Users of a burette turn its selector plug back and forth by 90°, and this part, which lies between the plug's nut and an O-ring, must keep that motion from undoing the nut. Seen along the plug's axis, it sits on an M8 stud with a flat 3 mm from the axis, presses an 8 x 4 mm silicone O-ring from 4 down to 3 mm, and is held by an M8 nut 6.8 mm high. From the O-ring's outer face the stud is 9.5 mm long, and the surrounding housing has a bore of 25 mm; traces of dilute hydrochloric acid can reach the part, it is steamed at 121 °C, and 2,000 are needed a year.

A round washer could be dragged by the O-ring while the stud turns, and would work the nut loose. This one has a flat in its hole, 3.2 mm from the centre. The stud's round side stands 4 mm from the axis and can't pass it, so washer, nut and plug turn together and the rubbing stays at the O-ring. The flat has 0.2 mm of play, and so has the 8.4 mm hole round the stud, so it slips on easily.

The outside is 16 mm, the same as the O-ring's, which supports the whole width of the cord and leaves 4.5 mm to the housing all round.

At 1.5 mm thick it leaves 9.5 - 1.5 - 6.8 = 1.2 mm of stud beyond the nut, so the nut has its full thread.

The outline is flat, so it is laser cut from sheet and tumbled to take off the burrs. Stainless steel 316, as drawn, stands the steam, but hydrochloric acid pits it, even dilute, and faster when hot. Rinsing alone won't do, as traces stay in the gap under the nut and work on the cold steel too. The washer must be cut from sheet of nickel alloy C-22 instead, which bears both the steam and such traces. A nut of 316 has the same weakness. Until both are changed, traces must be rinsed off with water as soon as they are found, and always before the washer is steamed.

CAD program (FreeCAD, mm):

```python
"""Plug washer. Its flat makes it turn with the plug, so that the nut isn't undone."""

import FreeCAD as App
import Part
from FreeCAD import Vector

STUD_D = 8
STUD_FLAT = 3
WASHER_D = 16
WASHER_T = 1.5
WASHER_HOLE, WASHER_FLAT = STUD_D + 0.4, STUD_FLAT + 0.2

hole = Part.makeCylinder(WASHER_HOLE / 2, WASHER_T)
flat = Part.makeBox(2, STUD_D, WASHER_T, Vector(WASHER_FLAT, -STUD_D / 2, 0))
washer = Part.makeCylinder(WASHER_D / 2, WASHER_T).cut(hole.cut(flat))

result = washer
Part.show(result)
```
